Please design the cover that closes the gear room of a drive wheel's housing and lets the grease be drained. Datum: the axle's axis and the housing's seat face. The seat is a round recess of 114 mm with a 95.5 mm opening, and a gasket adds 0.2 mm. Six M4 threads lie on a 104 mm circle, at 40°, 114° and 156° to either side of straight down. Inside, the axle's end turns 1 mm behind the seat face, and a gear of 94.5 mm diameter turns 3 mm behind it. The drain is a standard M10x1 plug, 8 mm long under its 14 mm collar, with a 1 mm washer, 35 mm below the axis. Outside there is 20 mm of room, drain plug included. The cover carries no bearing, only grease and the odd knock near the floor. 600 a year.

With no bearing to hold, the cover can be light: 6061, turned from a slice of bar, then drilled and painted.

The rim is 112 mm across and 3.5 mm thick, enough for the M4 screws to squeeze the gasket. That is too thin for the drain plug's thread, so a round pad of 88 mm thickens the middle by 3 mm. The plug then has 6.5 mm of thread, and its washer sits wholly on the pad. The pad is round because the lathe makes it in the same set-up, and it ends inside the screw heads.

A low ring on the inner face, 95.2 mm across and 2.5 mm high, centres the cover in the opening. It stops 0.7 mm short of the turning gear. Inside that ring the face is flat at the rim's level, which leaves 1.2 mm to the axle's end.

CAD program (build123d, mm):

```python
"""Side cover. z runs along the axle's axis into the gear room, with the housing's seat face at z = -67.5; x points down."""

import math
from build123d import *

def polar(radius, angle, centre=(0, 0)):
    return centre[0] + radius * math.cos(math.radians(angle)), centre[1] + radius * math.sin(math.radians(angle))


def both_sides(*points):
    return [(x, side * y) for x, y in points for side in (1, -1)]


LEAD = 0.5  # lead-in chamfer
CLEAR = {2: 2.4, 3: 3.4, 4: 4.5, 5: 5.5, 6: 6.6}
GASKET_GAP = 0.2
OPENING_D = 95.5
COVER_X = -67.5
COVER_T = 3.5
COVER_D = 112
COVER_SCREWS = both_sides(*(polar(52, 90 + a) for a in (66, 24, -50)))  # on the axle's x (down) and y
COVER_PAD = (88, 3)
PLUG_D = 10
DRAIN_AT = (35, 0)
COVER_Z = COVER_X - GASKET_GAP
SIDE_COVER = [(0, COVER_Z - COVER_T - COVER_PAD[1]), (COVER_PAD[0] / 2, COVER_Z - COVER_T - COVER_PAD[1], 1), (COVER_PAD[0] / 2, COVER_Z - COVER_T), (COVER_D / 2, COVER_Z - COVER_T, LEAD),
              (COVER_D / 2, COVER_Z), ((OPENING_D - 0.3) / 2, COVER_Z), ((OPENING_D - 0.3) / 2, COVER_Z + 2.5, LEAD), (OPENING_D / 2 - 4, COVER_Z + 2.5), (OPENING_D / 2 - 4, COVER_Z), (0, COVER_Z)]


def corners(points):
    """An outline with its chamfers and radii worked out: each point with the middle of the arc that leads to it, or None."""
    out = []
    for before, point, after in zip(points[-1:] + points, points, points[1:] + points[:1]):
        if len(point) != 3:
            out.append((tuple(point[:2]), tuple(point[2:]) or None))
            continue
        here = Vector(point[:2])
        a, b = ((Vector(p[:2]) - here).normalized() for p in (before, after))
        half = math.radians(a.get_angle(b)) / 2
        back = point[2] if point[2] > 0 else -point[2] / math.tan(half)
        middle = here + (a + b).normalized() * -point[2] * (1 / math.sin(half) - 1)
        out += [(tuple(here + a * back)[:2], None), (tuple(here + b * back)[:2], tuple(middle)[:2] if point[2] < 0 else None)]
    return out


def outline(points, plane=Plane.XY):
    path = corners(points)
    with BuildSketch(plane) as sketch:
        with BuildLine():
            for (start, _), (end, middle) in zip(path[-1:] + path, path):
                if middle:
                    ThreePointArc(start, middle, end)
                elif math.dist(start, end) > 1e-6:
                    Line(start, end)
        make_face()
    return sketch.sketch


def turn(profile):
    revolve(outline(profile, Plane.XZ), Axis.Z)


def holes(plane, points, d, depth):
    """Round holes from a plane, against its normal."""
    with Locations(*(plane.location * Pos(*p) for p in points)):
        Cylinder(d / 2, depth, align=(Align.CENTER, Align.CENTER, Align.MAX), mode=Mode.SUBTRACT)


def top(z):
    return Plane.XY.offset(z)


with BuildPart() as piece:
    turn(SIDE_COVER)
    holes(top(COVER_Z), COVER_SCREWS, CLEAR[4], COVER_T)
    holes(top(COVER_Z), [DRAIN_AT], PLUG_D, COVER_T + COVER_PAD[1])

result = piece.part
```
